Two cast bearing housings of a wiper frame, with their shaft axes 368 mm apart, need a rigid member between them. Each has a spigot 16.7 mm across and 38 mm long. One points 3.5° off the line between the shafts, with its shoulder 21.5 mm from its shaft; the other points 5° off, to the same side, with its shoulder at 14.5 mm. Each spigot has four pockets, 45° either side of its top, centred 12.4 and 28.6 mm from the shoulder. The member must stay put under 2,000 N lengthwise in both directions; the worst bending, just beyond the second spigot, is about 79 N m together with 900 N lengthwise. It sits in road spray, and 50,000 are needed a year.

The two spigots meet at 8.5°, so a round steel tube with one bend reaches both. A 120 mm bend radius, six diameters, keeps the section round and leaves the ends straight.

At 20 × 1.5 mm the section modulus is 375 mm³ and the area 87 mm². The worst load gives 79,000 / 375 + 900 / 87 = 221 MPa, just under the 235 MPa yield of S235. That soft grade also takes the crimping. The tube is zinc plated against spray.

The 17 mm bore slides over the spigots. A die then closes each end onto its spigot and sinks four dimples 2.3 mm deep into the pockets. Each dimple has a short steep nose and a long tail; the two rows face opposite ways, so one resists pulling and the other pushing.

CAD program (FreeCAD, mm):

```python
"""Tube. The crimping die closes each end on its spigot, and sinks four dimples."""

import math

import FreeCAD as App
import Part
from FreeCAD import Vector

PIVOT_SPACING = 368
TUBE_D, TUBE_WALL, TUBE_BEND_R = 20, 1.5, 120
FAR_ANGLE, NEAR_ANGLE = 3.5, 5  # of the tube's legs to the line between the pivots
FAR_SHOULDER, NEAR_SHOULDER = 21.5, 14.5  # from a pivot's axis to the tube's end
SPIGOT_D = 16.7
SPIGOT_LONG = 38
DIMPLES = [(14.5, -1), (26.5, 1)]  # from the tube's end, and the way the tail points
DIMPLE_ANGLE, TOOTH_R = 45, 3
DIMPLE_DEEP, DIMPLE_NOSE, DIMPLE_TAIL, DIMPLE_WALL = 2.3, 3, 9, 1.3  # depth and wall


def polar(radius, angle):
    return Vector(radius * math.cos(math.radians(angle)), radius * math.sin(math.radians(angle)), 0)


def placement(base, axis, angle):
    return App.Placement(base, App.Rotation(axis, angle))


def placed(shape, where):
    shape = shape.copy()
    shape.Placement = where
    return shape


def turned(corners):
    """A round solid about z, through corners (r, z)."""
    points = [Vector(r, 0, z) for r, z in corners]
    face = Part.Face(Part.makePolygon(points + points[:1]))
    return face.revolve(Vector(0, 0, 0), Vector(0, 0, 1), 360)


def dimple(grow):
    """The crimping tool's tooth, about z, or the bulge that it raises inside the tube."""
    end, crest = TOOTH_R - 0.5 + grow, TOOTH_R + DIMPLE_DEEP + grow
    return turned([(0, -DIMPLE_NOSE), (end, -DIMPLE_NOSE), (crest, 0), (end, DIMPLE_TAIL), (0, DIMPLE_TAIL)])


TUBE_KNEE = polar(PIVOT_SPACING * math.sin(math.radians(NEAR_ANGLE)) / math.sin(math.radians(FAR_ANGLE + NEAR_ANGLE)), FAR_ANGLE)
far_end = polar(FAR_SHOULDER, FAR_ANGLE)
near_end = Vector(PIVOT_SPACING, 0, 0) + polar(NEAR_SHOULDER, 180 - NEAR_ANGLE)
TUBE_ENDS = [
    placement(far_end, Vector(0, 0, 1), FAR_ANGLE),
    placement(near_end, Vector(0, 0, 1), 180 - NEAR_ANGLE),
]

spots = [
    end
    * placement(Vector(0, 0, 0), Vector(1, 0, 0), turn)
    * placement(Vector(at, 0, TUBE_D / 2 + TOOTH_R), Vector(0, 1, 0), 90 * way)
    for end in TUBE_ENDS
    for at, way in DIMPLES
    for turn in (DIMPLE_ANGLE, -DIMPLE_ANGLE)
]

# the bend starts and stops this far from the knee
tangent = TUBE_BEND_R * math.tan(math.radians((FAR_ANGLE + NEAR_ANGLE) / 2))
bend_start = TUBE_KNEE - polar(tangent, FAR_ANGLE)
bend_stop = TUBE_KNEE + polar(tangent, -NEAR_ANGLE)
bend_centre = bend_start - polar(TUBE_BEND_R, 90 + FAR_ANGLE)
bend_middle = bend_centre + polar(TUBE_BEND_R, 90 + (FAR_ANGLE - NEAR_ANGLE) / 2)
path = Part.Wire([
    Part.LineSegment(far_end, bend_start).toShape(),
    Part.Arc(bend_start, bend_middle, bend_stop).toShape(),
    Part.LineSegment(bend_stop, near_end).toShape(),
])

along = placement(Vector(0, 0, 0), Vector(0, 1, 0), 90)  # turns z into the tube
solids, bore = [], TUBE_D - 2 * TUBE_WALL
for d, closed, grow in ((TUBE_D, math.sqrt(TUBE_D**2 - bore**2 + SPIGOT_D**2), 0), (bore, SPIGOT_D, DIMPLE_WALL)):
    profile = placed(Part.Wire([Part.makeCircle(d / 2)]), TUBE_ENDS[0] * along)
    rod = path.makePipeShell([profile], True, False)
    die = turned([(closed / 2, -1), (d, -1), (d, SPIGOT_LONG + 10), (d / 2 + 0.1, SPIGOT_LONG + 10), (closed / 2, SPIGOT_LONG)])
    for end in TUBE_ENDS:
        rod = rod.cut(placed(die, end * along))
    tooth = dimple(grow)
    for spot in spots:
        rod = rod.cut(placed(tooth, spot))
    solids.append(rod.removeSplitter())

result = solids[0].cut(solids[1]).removeSplitter()
Part.show(result)
```
